A drum motor's cable-end shaft stands still in the conveyor's bracket, carries one drum bearing and admits the cable. Positions in mm from its outer end:

- 0 to 12.5: bracket slot 13.5 wide, for a 17 mm shaft end.
- 14.5 to 29.5: seal rings with 16.96 and 16.97 mm bores, pressed on against a circlip for 17 mm shafts.
- 30.5 to 44.5: space for a 17 × 40 × 12 bearing, which slides 1 mm each way.
- From 161.5: aluminium hub, 17 mm bore, 24.6 deep, keyway for a 5 × 5 × 16 key.

Cable: 7.6 mm. Its M11 × 1 gland screws in 9 mm and presses a 0.5 mm washer on a 10 mm seal ring, squeezed to 3 mm. The cores come out beside the shaft, at least 60 mm before the hub.

Load: 1,000 N across the bearing; up to 21 Nm of torque.

Surroundings: jets and foam outside, oil inside.

Quantity: 4,000 a year.

I turn this shaft from 22.225 mm bright bar in 303 stainless, which drills and threads easily. The bar's own surface stays between 44.5 and 161.5 mm. Its two ends form the bearing's stop and the shoulder against the hub.

The 8.5 mm bore leaves 0.45 mm round the cable. It stops at 91.5 mm, where a 7 × 22 mm side slot lets the cores out, 70 mm before the hub. Beyond that the shaft is solid, including the keyed 17 mm peg, its most stressed section: 1,000 N × 31.25 mm / 389 mm³ = 80 N/mm².

The outer end is threaded for the gland. Behind the thread, a 10 mm seat ends 12.5 mm deep, which is the nipple's 9 mm, the washer's 0.5 mm and the seal's 3 mm.

The journal is ground to 16.99 mm, so the bearing can slide while the slightly smaller rings grip. The peg is 0.03 mm tight in the hub, and its key takes the torque. Two flats, 13.5 mm across, fit the bracket.

CAD program (build123d, mm):

```python
"""Rear shaft. z runs inward, toward the hub; its outer end is at z = -18.5, so z is the brief's position less 18.5 mm."""

from build123d import *

SHELL_L = 393
MAIN_BEARING = (17, 40, 12)
MAIN_Z = 12
MAIN_JOURNAL = MAIN_BEARING[0] - 0.012
SLEEVE_CLIP_GROOVE = (16.2, 1.1)
END_FLOAT = 1  # the front main bearing locates the drum; the rear one slides so far each way on its shaft
FRONT_COLLAR = MAIN_Z + MAIN_BEARING[2]
REAR_COLLAR = FRONT_COLLAR + 2 * END_FLOAT
SHAFT_D, SHAFT_Z, FLATS, FLAT_L = 17, -18.5, 13.5, 12.5
SHAFT_BAR, PEG_L, PEG_GRIP = 22.225, 22, 0.03  # bright bar, pegs pressed into the castings
SHAFT_KEY = (5, 16)
SHAFT_KEY_SUNK = 3
CABLE_BORE, CABLE_SLOT_W, CABLE_SLOT_L, CABLE_SLOT_GAP = 8.5, 7, 22, 70
GLAND_THREAD = 11
GLAND_CORE = 10
NIPPLE_IN = 9
SHAFT_THREAD_L = 9.5
PACKING_ROOM = 3
WASHER_T = 0.5
GEARBOX_Z = 46  # this, SHIELD_Z, STATOR_Z, FLANGE_Z and FLANGE_END are counted from the other end of the drum's shell
GEARBOX_HUB_L = 34
SKIRT_L = 18
CUP_L = 34
FLANGE_HUB_L = 20
STACK_L = 64
SHIELD_Z = GEARBOX_Z + GEARBOX_HUB_L + SKIRT_L
STATOR_Z = SHIELD_Z + CUP_L
FLANGE_Z = STATOR_Z + STACK_L
FLANGE_END = FLANGE_Z + CUP_L + FLANGE_HUB_L
REAR_SHOULDER = SHELL_L - FLANGE_END  # on the rear shaft
CABLE_SLOT_Z = REAR_SHOULDER - CABLE_SLOT_GAP - CABLE_SLOT_L / 2
PACKING_Z = SHAFT_Z + NIPPLE_IN + WASHER_T + PACKING_ROOM  # floor of the seat in the rear shaft
ON_Z = (Align.CENTER, Align.CENTER, Align.MIN)


def section(points):
    """Half section of a round piece from (diameter, z) or (diameter, z, corner radius)."""
    with BuildSketch(Plane.XZ) as half:
        Polygon(*[(d / 2, z) for d, z, *_ in points], align=None)
        for d, z, *radius in points:
            if radius:
                fillet(half.vertices().sort_by_distance((d / 2, z, 0))[0], radius[0])
    return half.sketch.face()


def turned(points):
    with BuildPart() as piece:
        revolve(section(points), Axis.Z)
    return piece.part


def tube(bore, d, length):
    return turned([(bore, 0), (d, 0), (d, length), (bore, length)])


SHAFT_NOSE = [(MAIN_JOURNAL - 0.8, SHAFT_Z), (MAIN_JOURNAL, SHAFT_Z + 0.4)]


def shaft_peg(shoulder):
    d = SHAFT_D + PEG_GRIP
    return [(SHAFT_BAR, shoulder), (d, shoulder, 0.4), (d, shoulder + PEG_L - 1.5), (d - 1, shoulder + PEG_L)]


def shaft_blank(collar, shoulder):
    """A fixed shaft: flats for the bracket, bearing seat up to the collar, keyed peg from the shoulder on."""
    with BuildPart() as shaft:
        revolve(section([(0, SHAFT_Z), *SHAFT_NOSE, (MAIN_JOURNAL, collar, 0.4), (SHAFT_BAR, collar), *shaft_peg(shoulder), (0, shoulder + PEG_L)]), Axis.Z)
        with Locations((0, 0, MAIN_Z - SLEEVE_CLIP_GROOVE[1])):
            add(tube(SLEEVE_CLIP_GROOVE[0], SHAFT_BAR, SLEEVE_CLIP_GROOVE[1]), mode=Mode.SUBTRACT)
        with Locations((0, 0, SHAFT_Z)), GridLocations(0, FLATS + SHAFT_D, 1, 2):
            Box(SHAFT_D, SHAFT_D, FLAT_L, align=ON_Z, mode=Mode.SUBTRACT)
        with BuildSketch(Plane.YZ.offset(SHAFT_KEY_SUNK - SHAFT_D / 2)), Locations((0, shoulder + PEG_L / 2)):
            SlotOverall(SHAFT_KEY[1], SHAFT_KEY[0], rotation=90)
        extrude(amount=-SHAFT_D, mode=Mode.SUBTRACT)
    return shaft.part


with BuildPart() as shaft:
    add(shaft_blank(REAR_COLLAR, REAR_SHOULDER))
    with Locations((0, 0, SHAFT_Z)):
        Cylinder(GLAND_THREAD / 2, SHAFT_THREAD_L, align=ON_Z, mode=Mode.SUBTRACT)
        Cylinder(GLAND_CORE / 2, PACKING_Z - SHAFT_Z, align=ON_Z, mode=Mode.SUBTRACT)
        Cylinder(CABLE_BORE / 2, CABLE_SLOT_Z + CABLE_SLOT_L / 2 - SHAFT_Z, align=ON_Z, mode=Mode.SUBTRACT)
    with BuildSketch(Plane.YZ), Locations((0, CABLE_SLOT_Z)):
        SlotOverall(CABLE_SLOT_L, CABLE_SLOT_W, rotation=90)
    extrude(amount=-SHAFT_BAR, mode=Mode.SUBTRACT)

result = shaft.part
```
